This plate is the floor frame of a six-legged motion platform. It joins six leg feet to four casters. 60 a year.

Datum: plate centre, angles from +x.

- Feet, on top: on a 716 mm circle, 9° to each side of -90°, 30° and 150°. Each has a spigot Ø51.95 × 2 mm and four 6.6 mm holes, 44 mm apart along its pair's heading and 56 mm across.
- A straight driver can't reach the feet from above.
- Casters, below: centred at (±340, ±340), each with four M6 bolts on a 58 mm square.
- M20 lifting eyes over the casters, an M6 earth screw at (-130, 360), and M6 threads 385 mm out on both axes.
- Load per foot: 165 N down at rest, 750 N down and 330 N outward at worst. Sag at rest under 1 mm.
- Mass under 50 kg, floor area within 900 × 900 mm, dry indoor air.

Stiffness and flatness matter here, and weight only up to 50 kg, so I take S235 plate, laser-cut, then drilled, milled and painted. An 800 mm square puts the casters' centres 60 mm inside its edges.

The worst strip runs between two casters, 175 mm wide beside the opening. Two feet press on it, 284 mm from the casters. At 12 mm thick it sags 0.4 mm at rest; 8 mm would give 1.3 mm. At 750 N a foot, the weakest section, through a foot's pilot, sees 750 × 284 / 3490 = 61 MPa. The Ø450 opening takes out 15 kg and leaves about 44.5 kg.

Each foot drops into a Ø52 pilot, 2.5 mm deep, so its 2 mm spigot never bottoms. The pilots, the threads and the earth screw's seat are masked before painting: 0.06 mm of paint on a pilot's wall would take 0.12 mm off its diameter, and the spigot has only 0.05 mm of play. The foot screws come from below, through 6.6 mm holes with counterbores 6.5 mm deep that take the heads. The other holes go straight through and are tapped. Outer edges have a 1 mm chamfer.

CAD program (FreeCAD, mm):

```python
"""Base plate."""

import FreeCAD as App
import Part
from FreeCAD import Vector
from math import cos, radians, sin

LEAD_IN = 0.5       # chamfer on the mouths of the pilots
EDGE_BREAK = 0.3    # chamfer on the mouths of the screw holes and threads
CLEAR = {3: 3.4, 5: 5.5, 6: 6.6}
M6_SINK_D = 11
M6_SINK = 6.5
BASE_SIDE, BASE_T, BASE_R, BASE_EDGE, OPENING_D = 800, 12, 50, 1, 450
CASTER_AT, CASTER_HOLES = 340, 58
SIDE_HOLE_AT = 385  # a hole at the middle of each side
EYE_THREAD = 20  # over each caster, for a lifting eye with a shank of 12 at most
EARTH_AT = (-130, 360)
PAIRS = (-90, 30, 150)
LOWER_CIRCLE, LOWER_HALF_ANGLE = 716, 9
YOKE_BOLTS = (44, 56)
YOKE_THREAD = 6
PILOT_D = 52
PILOT_DEPTH = 2.5


def disc(d, z0, z1):
    """A cylinder from z0 to z1."""
    return Part.makeCylinder(d / 2, abs(z1 - z0), Vector(0, 0, min(z0, z1)))


def mouth_cone(d, mouth, floor, lead_in):
    """The lead-in at the mouth of a bore, narrowing towards its floor."""
    inward = Vector(0, 0, -1 if floor < mouth else 1)
    return Part.makeCone(d / 2 + lead_in, d / 2, lead_in, Vector(0, 0, mouth), inward)


def bore(d, mouth, floor, lead_in=LEAD_IN):
    """A flat-bottomed bore with a lead-in at its mouth."""
    return disc(d, mouth, floor).fuse(mouth_cone(d, mouth, floor, lead_in))


def through_hole(d, thickness, lead_in=EDGE_BREAK):
    """Through a plate that lies on z = 0, with both mouths chamfered."""
    return disc(d, 0, thickness).multiFuse([
        mouth_cone(d, 0, thickness, lead_in),
        mouth_cone(d, thickness, 0, lead_in),
    ])


def heading(angle):
    return Vector(cos(radians(angle)), sin(radians(angle)), 0)


def cut_at(shape, tool, spots):
    """Cut a copy of the tool at each (x, y)."""
    return shape.cut([tool.translated(Vector(x, y, 0)) for x, y in spots])


CASTERS = [(x * CASTER_AT, y * CASTER_AT) for y in (-1, 1) for x in (-1, 1)]
CASTER_BOLTS = [(x + u * CASTER_HOLES / 2, y + v * CASTER_HOLES / 2) for x, y in CASTERS for u in (-1, 1) for v in (-1, 1)]
SIDE_HOLES = [tuple(heading(90 * k) * SIDE_HOLE_AT)[:2] for k in range(4)]
BOLT_SPOTS = [(u * YOKE_BOLTS[0] / 2, v * YOKE_BOLTS[1] / 2) for u in (-1, 1) for v in (-1, 1)]

BASE_PILOTS = []
BASE_BOLTS = []
for pair in PAIRS:
    for side in (1, -1):
        lower = heading(pair + side * LOWER_HALF_ANGLE) * (LOWER_CIRCLE / 2)
        BASE_PILOTS.append((lower.x, lower.y))
        for u, v in BOLT_SPOTS:
            bolt = lower + heading(pair) * u + heading(pair + 90) * v
            BASE_BOLTS.append((bolt.x, bolt.y))

plate = Part.makeBox(BASE_SIDE, BASE_SIDE, BASE_T, Vector(-BASE_SIDE / 2, -BASE_SIDE / 2, 0))
plate = plate.makeFillet(BASE_R, [e for e in plate.Edges if e.BoundBox.ZLength > BASE_T / 2])
plate = plate.cut(disc(OPENING_D, 0, BASE_T))
plate = plate.makeChamfer(BASE_EDGE, [e for e in plate.Edges if e.BoundBox.ZLength < BASE_T / 2])

plate = cut_at(plate, through_hole(EYE_THREAD, BASE_T), CASTERS)
plate = cut_at(plate, bore(PILOT_D, BASE_T, BASE_T - PILOT_DEPTH), BASE_PILOTS)
plate = cut_at(plate, bore(CLEAR[YOKE_THREAD], BASE_T, 0, EDGE_BREAK), BASE_BOLTS)
plate = cut_at(plate, bore(M6_SINK_D, 0, M6_SINK, EDGE_BREAK), BASE_BOLTS)
plate = cut_at(plate, through_hole(6, BASE_T), CASTER_BOLTS + SIDE_HOLES + [EARTH_AT])

result = plate.removeSplitter()
Part.show(result)
```
